Rollers run inside two steel channels, each 140 mm high with a 16 mm web, that stand upright on 10 mm foot plates. A roller can press up or down with 35 kN, 27 mm to one side of the web's middle, and so tries to lean the channel over. The part wanted here props the back of the web against the foot plate. Taking the back of the web as datum, the foot plate extends 43 mm behind it. M12 screws with 24 mm washers stand 24 mm behind it, at 151, 278 and 358 mm from the channel's middle. There are six props to a channel, or 144 a year, and they work outdoors.

The roller's offset puts 35 kN × 27 mm = 0.9 kN m into the web. Spread over 150 mm of its length, the web alone would carry that at about 150 MPa. Strength is not the trouble; the lean is, because it would open the roller's track. A rib 38 mm deep and 10 mm thick raises the stiffness at the foot about sixfold.

The rib is a flat piece of S355, cut by laser and welded to web and foot. Its 38 mm foot leaves 5 mm of plate behind it for the weld. It climbs 112 mm up the 140 mm channel and tapers to 9 mm at the top. Both ends are blunt, 9 mm, so that a fillet has something to hold.

At 10 mm thick it stands between the washers with room for a spanner.

CAD program (OpenSCAD, mm):

```openscad
// Rail rib.

$fn = 96;

RAIL_RIB = [[-38, 0], [0, 0], [0, 112], [-9, 112], [-38, 9]];
RIB_T = 10;

module rail_rib() {
    linear_extrude(RIB_T)
        polygon(RAIL_RIB);
}

rail_rib();
```
